We need the adjustable piece that holds the right end of a bicycle's rear axle and sets the belt's tension. Sizes are from the axle's centre: ahead, up, and out from the bike's middle.

The hub's face is 67.5 mm out and the dropout's inner face 74.5 mm. The dropout has a groove 12.15 mm wide and 3.5 mm deep, centred 30 mm up, from 46 mm behind to 50 mm ahead. On its line are two slots of 18.5 × 8.5 mm for M8 bolts from outside, 13 mm behind and 15 mm ahead. An M5 tension screw points backward, 25 mm up and 71.5 mm out, from a lug that starts 52 mm ahead. A link plate lies in the same layer; its lower edge runs from 20 ahead, 55 up to 49 ahead, 37 up.

Travel is 5 mm each way. The M10 axle has 8 mm flats, must not turn, and leaves downward. The belt pulls forward with 2.5 kN. Outdoor use; 3,000 a year.

The belt's 2.5 kN, the axle's flats and two threads that are worked at every adjustment all meet in a 7 mm gap, so I choose S355 steel with zinc flake. It is cut from 10 mm plate and milled to 7 mm, except for a tongue 12 mm wide and 3 mm high. The tongue runs in the dropout's groove with 0.15 mm of play and keeps the piece from turning.

The axle slot is 8.2 mm wide and open below. The flat bears on about 6 × 7 mm, so 2.5 kN gives 60 MPa. Both M8 threads go through the full 10 mm at the tongue.

The nose ends 42 mm ahead, with a flat face for the tension screw and 10 mm left to the lug. Its upper corner is cut off: left square at 41 mm high, it would run into the link plate when the slider is 5 mm forward.

The model, in OpenSCAD:

```openscad
// Slider right: x ahead and y up from the axle's centre, z outward from the hub's face, 67.5 mm out.

$fn = 96;
eps = 0.01;

SIDES = [-1, 1];
SLIDER_T = 7;
SLIDER_Z = 30;
SLIDER_NOSE = 42;
AXLE_FLATS = 8;
SLIDER_BOLTS = [for (x = [-13, 15]) [x, SLIDER_Z]];
TONGUE_WIDE = 12;
TONGUE_HIGH = 3;

SLIDER_PLATE = SLIDER_T + TONGUE_HIGH;
SLIDER_BACK = [[-36, 41], [-36, 20], [-17, -16]];

gap = AXLE_FLATS / 2 + 0.1;
corner_r = 1.5;

// Rounds every corner, inner ones first, then outer ones.
module round_corners(r) {
    offset(r = r) offset(delta = -r)
        offset(r = -r) offset(delta = r)
            children();
}

module blank() {
    linear_extrude(SLIDER_PLATE)
        round_corners(corner_r)
            polygon(concat(
                [[SLIDER_NOSE, 17], [SLIDER_NOSE, 37], [32, 41]],
                SLIDER_BACK,
                [[-gap, -16], [-gap, 5.2], [gap, 5.2], [gap, -16], [17, -16], [27, 10]]
            ));
}

module beside_tongue() {
    for (s = SIDES)
        translate([0, SLIDER_Z + s * (TONGUE_WIDE / 2 + 70) / 2, SLIDER_T])
            linear_extrude(TONGUE_HIGH + eps)
                square([120, 70 - TONGUE_WIDE / 2], center = true);
}

difference() {
    blank();
    beside_tongue();
    for (p = SLIDER_BOLTS)
        translate([p[0], p[1], -eps])
            cylinder(d = 8, h = SLIDER_PLATE + 2 * eps);
}
```
